A warehouse robot lifts racks of 600 kg on three screws. This part rises with the load and joins the screws to the turning deck above. Heights are from the deck bearing's seat, radii from the lift's axis.

- Deck bearing: bore 290, fixed by twelve M8 on a 330 circle.
- Three screw bearings, 35 x 15.9, at radius 165 every 120 degrees, their undersides at 22 below. Each carries up to 7 kN down and 3 kN up. Nothing there may rise above the seat.
- Three 25 mm guide posts between them, at the same radius.
- A deck gearbox at radius 252, its face 8 below: pilot 52, four M5 on 62, body 70.
- A gear hub and the lift gearbox's bracket hang from 22 below. A camera looks up through the middle, in a 150 mm opening.
- A guard, on three M5 at radius 190, and the limit switches' flag, on two M5, also hang from 22 below. The deck's home switch, M8x1, screws through at radius 205.
- Output: 300 a year.

Everything that must mesh or run parallel meets in this part, so I mill it from one 6061 plate and take the lift's bearing seats and pilots from one set-up. It is 22 mm thick, because the parts above and below leave exactly that.

The outline is a disc of 200 mm radius under the deck bearing, with one ear 86 wide that reaches out to the deck gearbox. There a 72 mm pocket leaves an 8 mm web for the gearbox's pilot and screws.

Each screw bearing sits in a 35 mm seat from below, under a shoulder with a 29 mm hole. 7 kN on that ring of 302 mm² is 23 MPa, modest for this alloy. Three M4 threads round each seat take a plate against the upward pull.

The posts get 20 mm spigot seats, 8 deep, and an M8 from above with its head sunk. A raised disc, 3 high and 289.9 across, centres the deck bearing. The outside is painted; seats and threads stay bare.

CAD program (build123d, mm):

```python
"""Carrier. z = 0 is the underside."""

import math
from build123d import *

WELL_D = 290
LIFT_R = 165
SCREW_TURNS = (0, 120, 240)
POST_TURNS = (60, 180, 300)
MODULE = 2
SUN_TEETH = 125
PINION_TEETH = 20
RING_TEETH = 232
CARRIER_Z, SEAT_Z, WELL_Z, CARRIER_R, EYE_D, WELL_CIRCLE, CARRIER_THREAD = 184, 206, 209, 200, 150, 168, 9  # the first three are heights above the floor, with the lift down: underside, deck bearing's seat, top of the raised disc
THRUST = (35, 15.9)
RETAINER = (56, 29, 3)
RETAINER_CIRCLE = 46
POST_SPIGOT = (20, 8)
RING_CIRCLE = 330
ANGLE_PILOT = 52
ANGLE_CIRCLE = 62
ANGLE_WEB = 8
ANGLE_ROOM = 72
LIFT_PINION_TURN = 28
TURN_PINION_TURN = -30
LIFT_FACE_Z = 146
BRACKET_SCREWS = [(45, -11), (45, 11)]
BRACKET_DOWELS = [(45, -25), (45, 25)]
EAR_W = 86
GUARD_TURNS = (45, 165, 285)
GUARD_SCREW_R = 190
LIMIT_TURN = 217
LIMIT_R = 160
FLAG_R = 186
HOME_AT = (205, -20)
FIT = 0.05
DOWEL_GRIP = 5.98
CLEAR = {3: 3.4, 4: 4.5, 5: 5.5, 6: 6.6, 8: 9, 10: 11}
COUNTERBORE = {5: (10, 5.5), 6: (11, 6.5), 8: (14, 8.5)}
PITCH = {3: 0.5, 4: 0.7, 5: 0.8, 6: 1, 8: 1.25, 10: 1.5, 12: 1.75}
LIFT_PINION_R, TURN_PINION_R = MODULE * (SUN_TEETH + PINION_TEETH) / 2, MODULE * (RING_TEETH + PINION_TEETH) / 2
LOW = (Align.CENTER, Align.CENTER, Align.MIN)
CUT = Mode.SUBTRACT


def polar(r, angle):
    return r * math.cos(math.radians(angle)), r * math.sin(math.radians(angle))


def ring_of(circle, count, first=0):
    return [polar(circle / 2, first + 360 * k / count) for k in range(count)]


def round_lift(turn, r=LIFT_R, z=0):
    return Rot(0, 0, turn) * Pos(r, 0, z)


def moved(place, points):
    return [tuple((place * Pos(*p)).position)[:2] for p in points]


def upright(points):
    with BuildSketch(Plane.XZ) as sketch:
        with BuildLine():
            Polyline(*points, close=True)
        make_face()
    return sketch.sketch


def bores(points, d, z0, z1, point=False):
    """Cuts a hole from z0 to z1 at each point of the piece being built; point: it ends in the drill's cone."""
    way = 1 if z1 > z0 else -1
    with BuildPart() as drill:
        revolve(upright([(0, z0), (d / 2, z0), (d / 2, z1), (0, z1 + way * 0.182 * d * point)]), Axis.Z)
    with Locations(*points):
        add(drill.part, mode=CUT)


def tapped(points, m, z, depth):
    """Blind threads from the face at z; depth is negative downward."""
    bores(points, m, z, z + depth)
    bores(points, {8: 6.8}.get(m, m - PITCH[m]), z, z + depth + math.copysign(2.5 * PITCH[m], depth), point=True)


def counterbores(points, m, z, depth):
    """For cap screws, from the face at z; depth is negative downward."""
    bores(points, CLEAR[m], z, z + depth)
    bores(points, COUNTERBORE[m][0], z, z + math.copysign(COUNTERBORE[m][1], depth))


LIFT_BOX = round_lift(LIFT_PINION_TURN, LIFT_PINION_R, LIFT_FACE_Z)
TURN_BOX = round_lift(TURN_PINION_TURN, TURN_PINION_R, SEAT_Z - ANGLE_WEB)
LIMIT_FEET, FLAG_FEET = (moved(round_lift(LIMIT_TURN, r), [(0, -9), (0, 9)]) for r in (LIMIT_R - 22, FLAG_R - 16))
RETAINER_SCREWS = [p for turn in SCREW_TURNS for p in moved(round_lift(turn), ring_of(RETAINER_CIRCLE, 3, 60))]
RING_SCREWS, WELL_SCREWS, GUARD_SCREWS = ring_of(RING_CIRCLE, 12, 15), ring_of(WELL_CIRCLE, 8, 30), [polar(GUARD_SCREW_R, turn) for turn in GUARD_TURNS]
ANGLE_SCREWS = ring_of(ANGLE_CIRCLE, 4, 45)


def carrier_outline():
    with BuildSketch() as outline:
        Circle(CARRIER_R)
        with Locations(round_lift(TURN_PINION_TURN, TURN_PINION_R / 2)):
            SlotCenterToCenter(TURN_PINION_R, EAR_W)
        fillet(outline.vertices().filter_by(lambda v: abs(math.hypot(v.X, v.Y) - CARRIER_R) < 0.01 and abs(v.Y) > 1), 11)
    return outline.sketch


seat, top, screws, posts = SEAT_Z - CARRIER_Z, WELL_Z - CARRIER_Z, [polar(LIFT_R, t) for t in SCREW_TURNS], [polar(LIFT_R, t) for t in POST_TURNS]
with BuildPart() as carrier:
    extrude(carrier_outline(), seat)
    with Locations((0, 0, seat)):
        Cylinder(WELL_D / 2 - FIT, top - seat, align=LOW)
    bores([(0, 0)], EYE_D, 0, top)
    bores(screws, THRUST[0], 0, THRUST[1])
    bores(screws, RETAINER[1], 0, seat)
    bores(posts, POST_SPIGOT[0], 0, POST_SPIGOT[1])
    counterbores(posts, 8, seat, -seat)
    counterbores(WELL_SCREWS, 5, top, -top)
    bores(moved(TURN_BOX, [(0, 0)]), ANGLE_ROOM, 0, seat - ANGLE_WEB)
    bores(moved(TURN_BOX, [(0, 0)]), ANGLE_PILOT, 0, seat)
    bores(moved(TURN_BOX, ANGLE_SCREWS), CLEAR[5], 0, seat)
    bores(RING_SCREWS + [polar(*HOME_AT)], 8, 0, seat)
    tapped(RETAINER_SCREWS, 4, 0, CARRIER_THREAD)
    tapped(FLAG_FEET + GUARD_SCREWS, 5, 0, CARRIER_THREAD)
    counterbores(moved(LIFT_BOX, BRACKET_SCREWS), 6, seat, -seat)
    bores(moved(LIFT_BOX, BRACKET_DOWELS), DOWEL_GRIP, 0, seat)

result = carrier.part
```
